Boxes in a freezer drawer stand in bays 88 mm long at a pitch of 88.5 mm, and this part separates two of them. It stands on the drawer's floor between side lips 129 mm apart at their foot, and reaches two top rails whose webs are 132 mm apart inside, with hems that stand 1.5 mm further in. Each rail's hems have a 13 mm notch for it, running from 0.5 mm outside the part's outer face towards the middle bay and open from 49 to 60 mm above the floor; behind it the web remains from 50 mm up. In the middle bay, a window in the floor begins 14.5 mm from that same face. Boxes are 55 to 62 mm high, weigh 0.3 kg and must stand level; those in the middle bay have one of these parts at each end. Make 6,000 a year for -86 °C and autoclaving.

The pitch leaves 0.5 mm between bays, so the wall can only be a single sheet of that thickness, without a hem. I use stainless steel 304, laser-cut and brushed while flat, because boxes slide along its bare edge.

The wall is 58 mm high: taller than the lowest box, and still inside the rail's notch. Over most of its height it is 128 mm wide, to clear the lips. The top 9 mm widen to 132 mm and end in 12 mm ears, which lie flat against the rails for spot welding.

The foot is 14 mm long and stops 0.5 mm short of the window. It points into the middle bay, as the ears do. With one divider at each end, the middle box stands on two equal feet and the outer boxes on bare floor, so all stand level.

CAD program (FreeCAD, mm):

```python
"""Divider. Cross wall, welded to the floor and to both rails. Its foot points to the middle bay, as does that of the divider at the bay's other end, so every box stands level."""

import math

import FreeCAD as App
import Part
from FreeCAD import Vector

THIN = 0.5  # sheet of rails and dividers
BAY_W = 129
FRONT_W = BAY_W + 6 * THIN  # over the ears, on which the rails lie
EAR = 12  # length of the weld flanges
DIVIDER_W, DIVIDER_H = 128, 58
DIVIDER_FOOT, DIVIDER_EAR_H = 14, 9


def flange(foot, height, t):
    """Section of a wall bent up from its foot, about the outside corner."""
    r = 2 * t  # outside of the bend
    c = math.sqrt(0.5)
    outer = Part.Arc(Vector(-r, 0), Vector(-r + r * c, r - r * c), Vector(0, r))
    inner = Part.Arc(Vector(-t, r), Vector(-r + t * c, r - t * c), Vector(-r, t))
    return Part.Face(Part.Wire([
        Part.makeLine(Vector(-foot, 0), Vector(-r, 0)),
        outer.toShape(),
        Part.makeLine(Vector(0, r), Vector(0, height)),
        Part.makeLine(Vector(0, height), Vector(-t, height)),
        Part.makeLine(Vector(-t, height), Vector(-t, r)),
        inner.toShape(),
        Part.makeLine(Vector(-r, t), Vector(-foot, t)),
        Part.makeLine(Vector(-foot, t), Vector(-foot, 0)),
    ]))


# wall and foot
section = flange(DIVIDER_FOOT, DIVIDER_H, THIN)
section.rotate(Vector(0, 0, 0), Vector(1, 0, 0), 90)
section.translate(Vector(0, DIVIDER_W / 2, 0))
wall = section.extrude(Vector(0, -DIVIDER_W, 0))

# ears behind the rails
section = flange(FRONT_W / 2, EAR, THIN)
section.rotate(Vector(0, 0, 0), Vector(0, 0, 1), 90)
section.translate(Vector(0, FRONT_W / 2, DIVIDER_H - DIVIDER_EAR_H))
ear = section.extrude(Vector(0, 0, DIVIDER_EAR_H))

divider = wall.multiFuse([ear, ear.mirror(Vector(0, 0, 0), Vector(0, 1, 0))]).removeSplitter()

result = divider
Part.show(result)
```
